Needed: 360 a year of the beam that joins a drone's hub to one of its rotors. It starts level, at its inner end, which is the datum. A tail of 36.1 mm diameter fills its first 40 mm and has a level 3.1 mm cross hole and, underneath, a 2.5 mm drain, both 30 mm out. The rotor's upright axis is 560 mm out, and the beam must arrive so that its line crosses that axis 127 mm up, rising at 18 degrees. The motor pod has an opening for a 38 mm round there. It supports the beam at a bulkhead 34.5 mm short of the rotor's axis, and is pinned level across it, through 3.1 mm holes, 69 mm short of the crossing, measured along the slope. The rotor pulls up with 51 N. Power and signal wires run inside, and rain gets in at the pod.

The load is bending, 51 N x 0.56 m = 29 N m at the root, and the wires want a hollow section. A 38 x 0.8 mm tube in 6061-T6 has 852 mm³, so the stress is 34 MPa. Strength is plentiful; stiffness decides. As a cantilever the tip rises about 2.7 mm at full thrust. The tube weighs 140 g, and a 1 mm wall would add 34.

The line is 60 mm level, so that the tail sits in a straight bore, then an arc of 690 mm radius through 18 degrees, then 274 mm straight. So wide an arc can be rolled without wrinkling the thin wall. The straight end passes the pod's bulkhead and stops 27.5 mm short of the crossing.

Level 3.1 mm holes go through both ends. Drilled parallel in one jig, they set the rotor upright to the hub joint. The drain in the underside lets rain out before it reaches the wiring at the root. The tube is anodised.

CAD program (build123d, mm):

```python
"""Arm tube. The origin is the middle of its inner end; z points outward along the level part, and -x is up.

MOTOR_R and ARM_RIVET_R count from the hub's axis, 240 mm further in.
"""

from math import cos, radians, sin
from build123d import *

CUT = Mode.SUBTRACT
RIVET_HOLE = 3.1


def polar(radius, angle):
    return radius * cos(radians(angle)), radius * sin(radians(angle))


MOTOR_R = 800
SOCKET_R = 105
SOCKET_L = 132
NOSE_L = 33
SPIGOT_FLANGE = 3
SPIGOT_R = SOCKET_R + SOCKET_L - NOSE_L
ARM_RIVET_R, DRAIN_D = 270, 2.5
ARM_D, ARM_WALL, ARM_LEVEL, ARM_BEND_R, ARM_RISE, ARM_TAIL = 38, 0.8, 60, 690, 18, 274
ARM_START = SPIGOT_R + NOSE_L + SPIGOT_FLANGE
KNEE_R = ARM_START + ARM_LEVEL + ARM_BEND_R * sin(radians(ARM_RISE))
TUBE_END = ARM_TAIL - (MOTOR_R - KNEE_R) / cos(radians(ARM_RISE))  # along the slope, from the crossing with the rotor's axis
POD_RIVET_Z = -69
SIDES = [Rot(90, 0, 0), Rot(-90, 0, 0)]
ARM_TIP = Pos(-ARM_BEND_R, 0, ARM_LEVEL) * Rot(0, -ARM_RISE, 0) * Pos(ARM_BEND_R, 0, ARM_TAIL)
TIP_RIVETS = [ARM_TIP * Pos(0, 0, POD_RIVET_Z - TUBE_END) * side for side in SIDES]


def rod(d, low, high, mode=Mode.ADD):
    with Locations((0, 0, (low + high) / 2)):
        Cylinder(d / 2, high - low, mode=mode)


def bent_path(start, first, radius, angle, last):
    """Out along the z axis, then round toward -x."""
    with BuildLine(Plane.XZ) as path:
        Line((0, start), (0, first))
        CenterArc((-radius, first), radius, 0, angle)
        x, z = polar(radius, angle)
        run, rise = polar(last, angle + 90)
        Line((x - radius, first + z), (x - radius + run, first + z + rise))
    return path.wire()


with BuildPart() as tube:
    with BuildSketch():
        Circle(ARM_D / 2)
        Circle(ARM_D / 2 - ARM_WALL, mode=CUT)
    sweep(path=bent_path(0, ARM_LEVEL, ARM_BEND_R, ARM_RISE, ARM_TAIL))
    with Locations(Pos(0, 0, ARM_RIVET_R - ARM_START) * SIDES[0], TIP_RIVETS[0]):  # parallel holes at both ends clock the pod to the tail
        rod(RIVET_HOLE, -ARM_D, ARM_D, CUT)
    with Locations(Pos(0, 0, ARM_RIVET_R - ARM_START) * Rot(0, 90, 0)):  # rain from the pod drains here, through the underside, before the wiring at the root
        rod(DRAIN_D, 0, ARM_D, CUT)

result = tube.part
```
